Upright fins on the wing tips keep a tailless drone pointing forward. Each fin is a thin shell round a 6 mm core; this part is one face of it and sets the outline. Datum: the locating pin in the wing tip, with the fin's plane upright.

- Pin: 3 mm. Two M4 screws sit 65 mm ahead of it and 65 mm behind, at the same height.
- Wing tip to be covered: from 125 mm ahead to 222 mm behind, and 17 mm above and below.
- Fin area: at least 0.09 m², centred 130 mm or more behind the pin.
- Ground clearance: nothing lower than 120 mm below the pin.
- The opposite face mirrors this one, and the two must close round the edge.
- Loads: 13 N of side force in flight; 33 g on landing.
- Strong sun, 0 to 40 °C.
- Two per aircraft, so 300 a year.

Side force is small, so the face can be very thin if the core keeps the pair apart. It is 0.5 mm ASA, which stands sunlight, formed over a shallow tool, trimmed, drilled and painted.

The middle is flat and raised 3 mm, half the core's thickness. Toward the edge it slopes down over 14 mm, about 12 degrees, which releases easily from the tool and thins the fin's edges. A flat rim 2 mm wide remains, where the two faces are bonded.

The outline is about 495 mm long and 390 mm high, with 0.107 m² of area. It is swept back so that its centre lies 146 mm behind the pin. Most of it stands above the wing; the lower part ends 103 mm below the pin, clear of the ground limit.

The screw holes are 4.5 mm and the pin hole 3.1 mm, so the pin sets the position and the screws clamp. One pin doesn't set the angle: the screws do, and their 0.25 mm of play at 65 mm lets the fin turn about 0.2 degrees either way before they are tightened.

CAD program (CadQuery, mm):

```python
"""Fin right skin. The locating pin is at x = -565, y = -2; x runs forward, y up, and z to the right from the plane where the two faces meet."""

import math
import cadquery as cq

M4_CLEAR = 4.5
FIN_OUTLINE = ((-428, -6, 8), (-735, 268, 8), (-877, 286, 60), (-931, 286, 3), (-808, 22, 6), (-908, -92, 3), (-835, -106, 60), (-715, -90, 150), (-470, -30, 60))
FIN_WALL = 0.5
FIN_CORE = 6
FIN_RIM = 2
FIN_BEVEL = 14
FIN_SCREWS, FIN_PIN, FIN_PIN_HOLE = ((-500, -2), (-630, -2)), (-565, -2), 3.1


def rounded_outline(corners, grow=0):
    """A wire from counterclockwise corners (x, y, radius), grown or shrunk all round."""
    points = [cq.Vector(x, y) for x, y, _ in corners]
    moved = []
    for before, p, after, corner in zip(points[-1:] + points, points, points[1:] + points[:1], corners):
        a, b = (p - before).normalized(), (after - p).normalized()
        convex = math.copysign(1, a.cross(b).z)
        moved.append((p + cq.Vector(a.y + b.y, -a.x - b.x) * (grow / (1 + a.dot(b))), max(corner[2] + convex * grow, 2)))
    face = cq.Face.makeFromWires(cq.Wire.makePolygon([p for p, _ in moved], close=True))
    for p, radius in moved:
        corner = min(face.Vertices(), key=lambda v: (v.Center() - p).Length)
        face = face.fillet2D(radius, [corner])
    return face.outerWire()


def fin_room(out=0):
    """Half of a fin's inside: flat over the core, and bevelled toward the rim."""
    sections = [
        rounded_outline(FIN_OUTLINE, -inset).moved(cq.Location((0, 0, z + out)))
        for inset, z in ((FIN_RIM, 0), (FIN_RIM + FIN_BEVEL, FIN_CORE / 2))
    ]
    return cq.Workplane(obj=cq.Solid.makeLoft(sections, True))


screw_holes = cq.Workplane("XY").pushPoints(FIN_SCREWS).circle(M4_CLEAR / 2).extrude(FIN_CORE)
pin_hole = cq.Workplane("XY").pushPoints([FIN_PIN]).circle(FIN_PIN_HOLE / 2).extrude(FIN_CORE)

skin = (
    cq.Workplane("XY")
    .add(rounded_outline(FIN_OUTLINE))
    .toPending()
    .extrude(FIN_WALL)
    .union(fin_room(FIN_WALL))
    .cut(fin_room())
    .cut(screw_holes)
    .cut(pin_hole)
)

result = skin
```
